A pallet chuck's air cylinder needs closing at the back, where eight lock springs also stand. Heights are from the robot's plate, in mm.

- Body: foot 159 × 63, centred on the socket's axis; seat at 4.5, to shut an air drilling at (26.5, 28); cylinder mouth 133 × 57, oblong; M4 threads at (±34, ±26.5), (±55, ±24.5). Its corner posts (beyond X ±64, Y ±17, corner radius 7) and 10 mm bosses at (72.5, 9), (−72.5, −9) pass through to the plate.
- Socket: 40 mm tail face at 5.5, 16 mm pilot passing through, four M4 threads on radius 13 at 45°, 4 mm clocking pin at (13, 0).
- Cam ring: 46 mm tail, stops at 5.5; the 49.4 mm snap ring round it comes back to 7.2.
- Springs: 14 mm, at (±40, ±7.7) and (±55.4, ±7.7), seated at 1.8, 200 N each.
- Piston: comes back to 8.7.
- Switches and their leads: slide in from the back through 4.3 mm passages at (±41.5, 28.8), each open to the near long side (+Y) by a slot 3 mm wide for the switch's rib.

It holds 6 bar and must not touch the plate. Yearly need: 300.

This is a flat piece with pockets on one side and screw heads on the other, so it is milled from 7075 plate in two set-ups and anodised.

The plate runs from 0.3 to 4.5 mm, which keeps it off the robot's plate. Its outline is a cross that leaves the corner posts free by 0.1 mm. A spigot 4 mm high enters the cylinder's mouth with 0.1 mm of clearance and carries an O-ring. It ends at 8.5, just short of the piston.

A 50.4 mm recess down to 5.5 seats the socket and stops the cam ring. A groove in its floor seals the socket's tail. The spring pockets are 14.5 mm wide and leave floors of 1.5 mm.

All twelve M4 screws are countersunk, so no head reaches the plate. Four of them hold the socket, so the lock can be closed as a unit before it enters the body.

The model, in CadQuery:

```python
"""Cover."""

from math import cos, radians, sin
import cadquery as cq

LENGTH = 159
WIDTH = 63
LEAD_IN = 0.5
EDGE = 0.3
DOWEL_AT = [(72.5, 9), (-72.5, -9)]
DOWEL_BOSS_D, DOWEL_BOSS_GAP = 10, 0.2  # a boss holds each dowel through the cover, right to the robot's plate
PIN_PRESS = 0.02
COVER_T, POST_X, POST_Y, COVER_GAP = 4.5, 64, 17, 0.1
POST_R, SPIGOT_H, SPRING_FLOOR_Z, RECESS_D, RECESS_Z = 7, 4, 1.8, 50.4, 5.5
COVER_SINK = 0.3  # the cover stays clear of the robot's plate, which the body's posts and bosses bear on
COVER_SCREW_AT = [(sx * x, sy * y) for x, y in ((34, 26.5), (55, 24.5)) for sx in (1, -1) for sy in (1, -1)]
SOCKET_SCREW_R = 13
M4_HOLE = 4.5
M4_COUNTERSINK = 9.2
CLOCK_PIN_D = 4
OVAL_R, OVAL_LEAN, OVAL_END_X, OVAL_CORNER_R = 28, 10, 66, 12
MOUTH_RELIEF = 0.5
SPIGOT_GAP = 0.1
SPRING_AT = [(sx * x, sy * 7.7) for x in (40, 55.4) for sx in (1, -1) for sy in (1, -1)]
SPRING_POCKET_D = 14.5
STILL_GLAND = 1.2
STILL_GROOVE = 2
COVER_SEAL_Z = COVER_T + SPIGOT_H / 2
TAIL_SEAL_BORE = 33
PILOT_D = 16
GROOVE_X = 41.5
GROOVE_D = 4.3
GROOVE_Y = 28.8
GROOVE_W = 3
SOCKET_SCREW_AT = [(SOCKET_SCREW_R * cos(radians(a)), SOCKET_SCREW_R * sin(radians(a))) for a in (45, 135, 225, 315)]


def oval(z, inset=0):
    """The outline of the cylinder, drawn in by inset: an arc round the socket, leaning flanks, and square ends with round corners."""
    lean, middle, corner = radians(OVAL_LEAN), OVAL_R - inset, OVAL_CORNER_R - inset
    x = OVAL_END_X - OVAL_CORNER_R
    y = (OVAL_R - OVAL_CORNER_R - x * sin(lean)) / cos(lean)
    crown_x, crown_y = middle * sin(lean), middle * cos(lean)
    flank_x, flank_y = x + corner * sin(lean), y + corner * cos(lean)
    half_turn = radians(90 - OVAL_LEAN) / 2
    turn_x, turn_y = x + corner * cos(half_turn), y + corner * sin(half_turn)
    end = x + corner
    return (
        cq.Workplane("XY", origin=(0, 0, z))
        .moveTo(-crown_x, crown_y)
        .threePointArc((0, middle), (crown_x, crown_y))
        .lineTo(flank_x, flank_y)
        .threePointArc((turn_x, turn_y), (end, y))
        .lineTo(end, -y)
        .threePointArc((turn_x, -turn_y), (flank_x, -flank_y))
        .lineTo(crown_x, -crown_y)
        .threePointArc((0, -middle), (-crown_x, -crown_y))
        .lineTo(-flank_x, -flank_y)
        .threePointArc((-turn_x, -turn_y), (-end, -y))
        .lineTo(-end, y)
        .threePointArc((-turn_x, turn_y), (-flank_x, flank_y))
        .close()
    )


def oval_groove(z, width, inset):
    """The room of an O-ring groove that runs round an oval."""
    return oval(z - width / 2, -1).extrude(width).cut(oval(z - width / 2, inset).extrude(width))


def posts(gap=0):
    """The body's four corner posts, which the cover leaves free."""
    size = 40
    return (
        cq.Workplane("XY")
        .rarray(2 * (POST_X - gap) + size, 2 * (POST_Y - gap) + size, 2, 2)
        .rect(size, size)
        .extrude(COVER_T)
        .edges("|Z")
        .fillet(POST_R + gap)
    )


def hole_tool(d, depth, mouth):
    """The room of a hole down from z = 0, with a chamfer at the mouth."""
    return (
        cq.Workplane("XZ")
        .polyline([(0, 0), (d / 2 + mouth, 0), (d / 2, -mouth), (d / 2, -depth), (0, -depth)])
        .close()
        .revolve(360, (0, 0, 0), (0, 1, 0))
    )


top = COVER_T + SPIGOT_H
cover = (
    cq.Workplane("XY", origin=(0, 0, COVER_SINK))
    .rect(LENGTH, WIDTH)
    .extrude(COVER_T - COVER_SINK)
    .cut(posts(COVER_GAP))
)
groove_at = [(-GROOVE_X, GROOVE_Y), (GROOVE_X, GROOVE_Y)]
cover = cover.cut(cq.Workplane("XY").pushPoints(groove_at).circle(GROOVE_D / 2).extrude(COVER_T))
cover = cover.cut(
    cq.Workplane("XY")
    .pushPoints([(x, y + WIDTH / 4) for x, y in groove_at])
    .rect(GROOVE_W, WIDTH / 2)
    .extrude(COVER_T)
)

# Sealed spigot; recess with the socket's pilot bore, tail seal and clocking pin; spring pockets
cover = cover.union(oval(COVER_T, SPIGOT_GAP - MOUTH_RELIEF).extrude(SPIGOT_H))
cover = cover.faces(">Z").edges().chamfer(EDGE)
cover = cover.cut(oval_groove(COVER_SEAL_Z, STILL_GROOVE, STILL_GLAND - MOUTH_RELIEF))
cover = cover.cut(hole_tool(RECESS_D, top - RECESS_Z, EDGE).translate((0, 0, top)))
cover = cover.cut(hole_tool(PILOT_D, RECESS_Z, LEAD_IN).translate((0, 0, RECESS_Z)))
cover = cover.cut(hole_tool(CLOCK_PIN_D - PIN_PRESS, RECESS_Z, EDGE).translate((SOCKET_SCREW_R, 0, RECESS_Z)))
cover = cover.cut(
    cq.Workplane("XY", origin=(0, 0, RECESS_Z - STILL_GLAND))
    .circle(TAIL_SEAL_BORE / 2 + STILL_GROOVE)
    .circle(TAIL_SEAL_BORE / 2)
    .extrude(STILL_GLAND)
)
spring_pocket = hole_tool(SPRING_POCKET_D, top - SPRING_FLOOR_Z, EDGE)
for x, y in SPRING_AT:
    cover = cover.cut(spring_pocket.translate((x, y, top)))

cover = (
    cover.faces("<Z")
    .workplane(origin=(0, 0, COVER_SINK))
    .pushPoints(COVER_SCREW_AT + SOCKET_SCREW_AT)
    .cskHole(M4_HOLE, M4_COUNTERSINK, 90, RECESS_Z)
)
cover = cover.cut(
    cq.Workplane("XY").pushPoints(DOWEL_AT).circle(DOWEL_BOSS_D / 2 + DOWEL_BOSS_GAP).extrude(COVER_T)
)

result = cover
```
